This part closes the rear of a small motor, holds its rear bearing and sets the brushes' angle. Take its seat in the housing as zero, with distances rearward: the seat is 32.7 mm across, with a 2.5 mm notch at 90° that cuts through the wall, and the housing ends at 2.3 mm. Four tabs of its rim, 2 mm wide, at 45°, 135°, 225° and 315°, are staked over this piece's back and hold it in the seat. A bush of 7 mm diameter runs from 0.9 to 4.9 mm, with a flange behind it, and takes 5 N sideways and 6 N of thrust. An 8 mm oil slinger turns from 0 to 0.3 mm. The brush carrier in front has 4 mm bosses at 90° and 270° and 2 mm pegs at 0° and 180°, all at 12 mm radius. A cover behind is centred on the bearing's housing by an 8.7 mm bore, and held by M2 screws at 8.5 mm radius, at 120° and 300°. Two assembly pins, a little under 2 mm thick, pass at x, y = 7, -2.2 and -7, 2.2 mm. 50,000 a year.

Bearing, brushes and cover all take their place from this piece, so it is one pressing of 1 mm DC01 steel with a drawn neck, zinc plated.

- The neck is 8.6 mm outside and ends at 4.9 mm, where the bush's flange stops. Its bore is 6.97 mm for a press fit and grips about 3.5 mm of the bush.
- A 2.3 mm radius at the neck's front gives the slinger room to turn.
- The rim is 32.6 mm across, with 0.05 mm of play a side. A 2.3 mm lug reaches 17.1 mm radius; with 0.1 mm a side it sets the plate within about 0.3°.
- Holes of 4.4 and 2.2 mm take the carrier's bosses and pegs, and two of 2 mm guide the assembly pins.
- The M2 threads have 1 mm of metal, or 2.5 pitches, enough for a light cover.

The part in FreeCAD (millimetres):

```python
"""Rear plate. The solid's z = 0 is the seat, and z runs rearward.

SEAT_Z, COMMUTATOR_END, REAR_BUSH_Z and NECK_END count from the motor's mounting face instead.
"""

import math

import FreeCAD as App
import Part
from FreeCAD import Vector

SLIP_PLAY = 0.1  # a side, where a moulding or a pressing slips into place
CAN_R = 17.25
SEAT_R, SEAT_Z = 16.35, 28.4  # the rear plate's seat
KEY_WIDTH, KEY_REACH, KEY_ANGLE = 2.5, 17.1, 90  # the housing's notch, and the reach of the lug that sets the brushes' angle in it
BUSH_D, BUSH_LENGTH, BUSH_GRIP = 7, 4, 0.03
BUSH_SEAT = BUSH_D - BUSH_GRIP
WASHER_T = 0.5
SLINGER_T = 0.3
END_PLAY = 0.2  # rotor and stator are gauged before closing, and the front washer's thickness is picked to suit
COMMUTATOR_END = 28.4
PLATE_T, PLATE_PLAY, NECK_BORE_R, NECK_RADIUS = 1, 0.05, 3.3, 1.3
REAR_BUSH_Z = COMMUTATOR_END + SLINGER_T + WASHER_T + END_PLAY / 2
NECK_END = REAR_BUSH_Z + BUSH_LENGTH
PEG_X = 12
PEG_HOLE = 2.2
GROMMET_HOLE = 4.4
TERMINAL_Y = 12
LEAF_X = 7
SPREADER_D = 2
SPREADER_AT = (LEAF_X, -2.2)
SCREW_D = 2
SCREW_R = 8.5
SCREW_ANGLE = 120


def plate_form(inset, reach, neck_end):
    """What lies ahead of the rear plate's front face (inset 0) or back face (inset PLATE_T)."""
    neck_r = NECK_BORE_R + inset
    radius = NECK_RADIUS + PLATE_T - inset
    middle = radius * (1 - math.sqrt(0.5))
    arc_start = Vector(neck_r + radius, 0, inset)
    arc_end = Vector(neck_r, 0, inset + radius)
    arc = Part.Arc(arc_start, Vector(neck_r + middle, 0, inset + middle), arc_end)
    outline = Part.makePolygon([
        arc_end,
        Vector(neck_r, 0, neck_end),
        Vector(0, 0, neck_end),
        Vector(0, 0, -reach),
        Vector(reach, 0, -reach),
        Vector(reach, 0, inset),
        arc_start,
    ])
    section = Part.Face(Part.Wire(outline.Edges + [arc.toShape()]))
    return section.revolve(Vector(0, 0, 0), Vector(0, 0, 1), 360)


def plate_outline(height):
    disc = Part.makeCylinder(SEAT_R - PLATE_PLAY, height)
    width = KEY_WIDTH - 2 * SLIP_PLAY
    key = Part.makeBox(KEY_REACH, width, height, Vector(0, -width / 2, 0))
    key.rotate(Vector(0, 0, 0), Vector(0, 0, 1), KEY_ANGLE)
    return disc.fuse(key).removeSplitter()


def plate_holes():
    """Diameter and place of the holes for grommets, pegs and spreading pins."""
    holes = ((GROMMET_HOLE, (0, TERMINAL_Y)), (PEG_HOLE, (PEG_X, 0)), (SPREADER_D, SPREADER_AT))
    return [(diameter, (side * x, side * y)) for diameter, (x, y) in holes for side in (-1, 1)]


def at_screws():
    angles = [math.radians(SCREW_ANGLE + turn) for turn in (0, 180)]
    return [(SCREW_R * math.cos(angle), SCREW_R * math.sin(angle)) for angle in angles]


height = NECK_END - SEAT_Z
holes = [(BUSH_SEAT, (0, 0))] + plate_holes() + [(SCREW_D, place) for place in at_screws()]

plate = plate_outline(height)
plate = plate.common(plate_form(PLATE_T, 2 * CAN_R, height))
plate = plate.cut(plate_form(0, 2 * CAN_R, height))
for diameter, (x, y) in holes:
    plate = plate.cut(Part.makeCylinder(diameter / 2, height + 2, Vector(x, y, -1)))

result = plate.removeSplitter()
Part.show(result)
```
